Cover the upper rear opening of a slicing machine's column, to keep fat vapour off the guides inside. One per machine, 25 a year.

Datum: lower edge of the opening, column's middle.
- Opening: 206 mm between the side sheets, 365 mm high, with the head plate above and another cover below.
- Two ribs behind the cover have M5 threads at x = ±30, heights 15 and 360 mm. Their faces lie 1.5 mm in front of the column's rear plane.
- When the column is parked, a fixed guide block stands 7 mm behind the rear plane near the upper screws, and its bracket 4 mm behind.
- No load but handling. It comes off for service.
- Washed by hand, so edges must not cut.

The guide block leaves no room for a cover with depth, so this one is a flat sheet that lies flush between the column's sides. At 1.5 mm thick it fills the step down to the ribs exactly, and low button-head screws stay clear of the block.

It is 205.6 x 364.5 mm. That leaves 0.2 mm at each side and 0.5 mm at the top, enough to drop it in by hand. Four 5.5 mm holes match the ribs. The upper pair sits only 4.5 mm from the edge, because the rib lies right under the head plate. For a cover without load the 1.75 mm left there will do.

304 stainless sheet is laser-cut with its holes, and the edges are brushed for the hands that wash it. There are no folds.

The part in build123d (millimetres):

```python
"""Column upper back. Lies flat: y runs up the column, and z = 0 is the outer face."""

from build123d import *

SHEET = 1.5  # covers and housings
STOUT = 2  # the column's side sheets
CLEAR = {3: 3.4, 4: 4.5, 5: 5.5, 6: 6.6, 8: 9, 10: 11}  # ISO 273 clearance holes
FRAME_TOP = 480
PAD_T = 6
SADDLE_Z = FRAME_TOP + PAD_T
COLUMN_W = 210
COLUMN_Z = (SADDLE_Z, 2160)
INSIDE = COLUMN_W / 2 - STOUT
BACK_TOP = 1780
HEAD_T = 15
HEAD_Z = COLUMN_Z[1] - HEAD_T
RIB_T = 10
RIB_Z = 1790
RIB_SCREW_X = 30
SIDES = (-1, 1)


def both(half):
    return -half, half


class Block(BasePartObject):
    """A box between two sizes on each axis."""

    def __init__(self, x, y, z, mode=Mode.ADD):
        x, y, z = sorted(x), sorted(y), sorted(z)
        super().__init__(Solid.make_box(x[1] - x[0], y[1] - y[0], z[1] - z[0], Plane((x[0], y[0], z[0]))), mode=mode)


RIB_LEVELS = (RIB_Z, HEAD_Z - RIB_T)

with BuildPart() as p:
    Block(both(INSIDE - 0.2), (0, HEAD_Z - BACK_TOP - 0.5), (0, SHEET))
    with Locations(*[(s * RIB_SCREW_X, z + RIB_T / 2 - BACK_TOP) for s in SIDES for z in RIB_LEVELS]):
        Hole(CLEAR[5] / 2)

result = p.part
```
